- Closes the rear of a motor over its circuit board and encoder.
- Datum: the board's rear face, depths rearward; angles counter-clockwise from the shaft end.
- Board: 40 mm across, with a tongue 22.8 mm wide to R27.4 at 270°.
- Connector: 21 mm wide, 3.7 mm deep, under the tongue's end, plugged from outside. A 10 N rearward pull must not bend the tongue.
- Encoder sensor reaches 10 mm; the shaft's end turns at 8 mm.
- Plastic holder: hooks at 87, 207 and 327°, crests at R20.9, 14° long, latching faces 4.35 mm in front of the datum. Its roof, 25.2 mm wide, covers the tongue. Its side is R20.3 up to 2.2 mm in front of the datum and R21 beyond, with a bay 29° wide round each hook. The motor's can begins 5.8 mm in front of the datum.
- Limits: 48 mm diameter, R35 at the connector, 17.5 mm deep.
- UL 94 V-0; no loose fasteners; keep paper dust out.
- 500,000 a year.

Flame rating and a snap fit point to PC-ABS V0: tough enough to flex once, and easily moulded in 1.3 mm walls. The back's outer face lies 13.5 mm behind the board, which leaves 2.2 mm behind the sensor.

Three loops 8.4 mm wide spring over the hooks and catch by 0.45 mm. A slit on each side frees them, and their legs thicken toward the root. With 4.5 mm of leg, snapping strains them by about 4 %, so this suits one assembly and not regular opening. A groove below each loop lets the mould's steel form its window without a slide.

At 270° a hood reaches R31.9 at its corners, with a window 23.2 mm wide for the plug. Two ribs inside it stand under the tongue's edges and take the connector's pull. Five small ridges touch the board; they are crushed by 0.12 mm on closing and take up play. They are 0.27 mm high, as their ledge lies 0.15 mm behind the board: ridges of 0.15 mm would be just level with it and take up nothing. The rim overlaps the board's edge and the holder against dust. The window alone would let dust in, with 1.1 mm open on each side of the connector and 0.6 mm behind it. Three strips of soft, self-adhesive V-0 silicone foam just inside it close these gaps. The one on the hood's floor is 4.5 mm thick, 4 mm wide and 20 mm long, where the connector leaves 3.3 mm. The one on each side, between window and rib, is 1.5 mm thick, 2.5 mm wide and 7.5 mm high, where the connector leaves 1.1 mm; it reaches from the floor to the board. The connector squeezes all three by about a quarter of their thickness. They are stuck in before the cover is fitted.

CAD program (CadQuery, mm):

```python
"""Cover. z runs from the back's outer face toward the shaft end; the brief's datum, the board's rear face, is at BOARD_Z."""

import cadquery as cq
from math import cos, hypot, radians, sin, tan

PATTERN_TURN = -3  # the clips against the hood
HOOD_AT = 270
DRAFT = 1
LEAD_IN = 0.3
ROOT_R = 0.4  # inside corners of the mouldings
BOARD_Z = 13.5
HOOD_Y, HOOD_W, HOOD_Z = 28.7, 26, 5.2
WINDOW_W, SILL_Z = 23.2, 9.2  # foam strips, stuck in later, close it round the connector
EAR_W, EAR_L, EAR_Z, EAR_CHAMFER = 27.6, 7, 17.3, 0.3
RIB_Y, RIB_T, RIB_X = 23.8, 0.9, 10.9  # the board's tongue is pinched between a rib of the roof and two of the cover
CLIP_ANGLES = [HOOD_AT + PATTERN_TURN + a for a in (-60, 60, 180)]
LOOP_W, LOOP_Z, LOOP_EDGE, BAR_Z, SLIT_W, SLIT_CORNER = 8.4, 19, 0.1, 17.85, 1.1, 0.4
LEG_ROOT_R, BAR_R = 20.22, 20.45  # the legs thicken inward toward their roots
GROOVE_W, GROOVE_R, GROOVE_CORNER = 5.7, 20, 0.5
BACK_R, BACK_EDGE, WAIST_R, WAIST_Z = 20.7, 0.5, 20.95, 11.2
RIM_R, SWELL_Z, RIM_Z, RIM_INSIDE_R = 21.5, 12.9, 15.4, 20.4
COVER_WALL = 1.3
EAR_T = 1.15
RIDGE_H, RIDGE_CRUSH, RIDGE_W, RIDGE_L, RIDGE_R = 0.15, 0.12, 0.7, 0.6, 19.4
LEDGE_Z = BOARD_Z - RIDGE_H


def polar(r, angle):
    return r * cos(radians(angle)), r * sin(radians(angle))


def ring_of(r, angles, z=0):
    """Places on a circle, each with its x pointing outward."""
    return [cq.Location((*polar(r, a), z), (0, 0, 1), a) for a in angles]


def lean(height, angle=DRAFT):
    return height * tan(radians(angle))


def outline(points):
    """A polygon; a third number rounds that corner."""
    sketch = cq.Sketch().polygon([p[:2] for p in points + points[:1]])
    for x, y, radius in (p for p in points if len(p) == 3):
        sketch = sketch.reset().vertices(cq.selectors.NearestToPointSelector((x, y, 0))).fillet(radius)
    return sketch.reset()


def turned(points):
    """An outline of (radius, z) points, revolved about z."""
    return cq.Workplane("XZ").placeSketch(outline(points)).revolve(360, (0, 0, 0), (0, 1, 0))


def drafted(sketch, z0, z1, angle=DRAFT):
    """The sketch extruded from z0 to z1, narrowing as it goes."""
    prism = cq.Workplane("XY").placeSketch(sketch).extrude(abs(z1 - z0), taper=angle)
    if z1 < z0:
        prism = prism.mirror("XY")
    return prism.translate((0, 0, z0))


def rounded_pocket(sketch, mouth, floor):
    """A drafted pocket with all of its inside corners rounded."""
    return drafted(sketch, mouth, floor).edges("not >Z").fillet(ROOT_R)


def pads(places, length, width):
    return cq.Sketch().push(places).rect(length, width).reset()


def clip_blocks(r, length, width, inside_r, height, angle):
    """A drafted block at each clip, hollowed to inside_r, with its inner corners rounded."""
    section = (
        pads([(-r, 0)], length, width)
        .circle(inside_r, mode="s")
        .vertices(">X")
        .fillet(GROOVE_CORNER)
        .reset()
    )
    block = drafted(section, 0, height, angle)
    blocks = cq.Workplane("XY")
    for clip_angle in CLIP_ANGLES:
        blocks = blocks.union(block.rotate((0, 0, 0), (0, 0, 1), clip_angle - 180))
    return blocks


def clip_steel():
    """The groove under each loop, which runs on upward as the loop's window."""
    depth = 2 * (RIM_R - GROOVE_R)
    return clip_blocks(
        GROOVE_R + depth / 2 - lean(BOARD_Z),
        2 * depth,
        GROOVE_W + 2 * lean(BOARD_Z, DRAFT / 2),
        GROOVE_R - lean(BOARD_Z, DRAFT / 2),
        BAR_Z,
        DRAFT / 2,
    )


def cover_tub():
    """The cover's outside up to the ledge under the board."""
    hood, waist, ear = HOOD_W / 2 - lean(WAIST_Z - HOOD_Z), HOOD_W / 2, EAR_W / 2
    side = [(hood, HOOD_Z, BACK_EDGE), (waist, WAIST_Z), (ear, SWELL_Z), (ear, LEDGE_Z)]
    section = outline(side + [(-x, *rest) for x, *rest in reversed(side)])
    tub = cq.Workplane("XZ").placeSketch(section).extrude(HOOD_Y)
    end = (
        cq.Workplane("YZ")
        .workplane(offset=-EAR_W)
        .polyline([(-HOOD_Y, LEDGE_Z), (-HOOD_Y, 0), (lean(LEDGE_Z) - HOOD_Y, 0)])
        .close()
        .extrude(2 * EAR_W)
    )
    back = turned([(0, 0), (BACK_R, 0, BACK_EDGE), (WAIST_R, WAIST_Z), (RIM_R, SWELL_Z), (RIM_R, LEDGE_Z), (0, LEDGE_Z)])
    return tub.cut(end).union(back)


def cover_room():
    """The room inside the cover, with the header's window."""
    inside, floor = WAIST_R - COVER_WALL, HOOD_Z + COVER_WALL
    room = turned([(0, COVER_WALL), (inside - lean(LEDGE_Z - COVER_WALL), COVER_WALL, BACK_EDGE), (inside, LEDGE_Z), (0, LEDGE_Z)])
    # the wall steps in behind each groove
    backs = clip_blocks(
        GROOVE_R,
        4 * COVER_WALL,
        GROOVE_W + 2 * COVER_WALL,
        GROOVE_R - COVER_WALL - lean(LEDGE_Z),
        LEDGE_Z,
        DRAFT,
    )
    pocket = rounded_pocket(pads([(0, (COVER_WALL - HOOD_Y) / 2)], WINDOW_W, HOOD_Y - COVER_WALL), LEDGE_Z, floor)
    window = drafted(pads([(0, -HOOD_Y)], WINDOW_W, 4 * COVER_WALL), LEDGE_Z, SILL_Z)
    rib = pads([(side * HOOD_W / 2, -RIB_Y) for side in (-1, 1)], HOOD_W - 2 * RIB_X, RIB_T)
    return room.cut(backs).union(pocket).union(window).cut(drafted(rib, LEDGE_Z, floor, -DRAFT / 2))


def crush_ridges(height):
    """One behind each loop and one on each rib of the hood; crushing widens their flat crests."""
    crest = RIDGE_W * (1 - height / (RIDGE_H + 2 * RIDGE_CRUSH))
    ridge = (
        cq.Workplane("YZ")
        .workplane(offset=-RIDGE_L / 2)
        .polyline([(-RIDGE_W / 2, 0), (RIDGE_W / 2, 0), (crest / 2, height), (-crest / 2, height)])
        .close()
        .extrude(RIDGE_L)
    )
    places = ring_of(RIDGE_R, CLIP_ANGLES, LEDGE_Z)
    places += [cq.Location((side * (RIB_X + RIDGE_L / 2), -RIB_Y, LEDGE_Z)) for side in (-1, 1)]
    ridges = cq.Workplane("XY")
    for place in places:
        ridges = ridges.union(cq.Workplane(obj=ridge.val().moved(place)))
    return ridges


ridge_h = RIDGE_H + RIDGE_CRUSH  # as moulded; the board crushes them to RIDGE_H

rim = (
    cq.Sketch()
    .circle(RIM_R)
    .push([(0, -HOOD_Y / 2)])
    .rect(EAR_W, HOOD_Y)
    .reset()
    .clean()
    .circle(RIM_INSIDE_R, mode="s")
    .push([(0, -HOOD_Y)])
    .rect(EAR_W - 2 * EAR_T, HOOD_Y, mode="s")
    .reset()
    .push(ring_of(RIM_R, CLIP_ANGLES))
    .rect(4 * COVER_WALL, LOOP_W + 2 * SLIT_W, mode="s")
    .reset()
    .clean()
)

top_r = RIM_R - lean(LOOP_Z - LEDGE_Z, DRAFT / 2)
loops = turned([
    (LEG_ROOT_R, LEDGE_Z), (RIM_R, LEDGE_Z), (top_r, LOOP_Z - LOOP_EDGE), (top_r - LOOP_EDGE, LOOP_Z),
    (BAR_R + lean(LEAD_IN, 30), LOOP_Z), (BAR_R + lean(LOOP_Z - BAR_Z, DRAFT / 2), LOOP_Z - LEAD_IN), (BAR_R, BAR_Z),
]).intersect(drafted(pads(ring_of(RIM_R, CLIP_ANGLES), 4 * COVER_WALL, LOOP_W), LEDGE_Z, LOOP_Z, DRAFT / 2))

ears = pads([(side * (EAR_W - EAR_T) / 2, EAR_L / 2 - HOOD_Y) for side in (-1, 1)], EAR_T, EAR_L)

cover = cover_tub().cut(cover_room())
for sketch, top in ((rim, RIM_Z), (ears, EAR_Z)):
    cover = cover.union(drafted(sketch, LEDGE_Z, top, DRAFT / 2))

# the rim's ends at the slits
cover = (
    cover.edges()
    .filter(
        lambda e: e.geomType() == "LINE"
        and abs(e.Center().z - RIM_Z) < 0.01
        and hypot(e.Center().x, e.Center().y) < RIM_R
    )
    .fillet(SLIT_CORNER)
)

# the inner top edges of the ears
cover = (
    cover.faces(">Z")
    .edges("|Y")
    .filter(lambda e: abs(e.Center().x) < (EAR_W - EAR_T) / 2)
    .chamfer(EAR_CHAMFER)
)

cover = cover.union(loops).cut(clip_steel()).union(crush_ridges(ridge_h))

result = cover
```
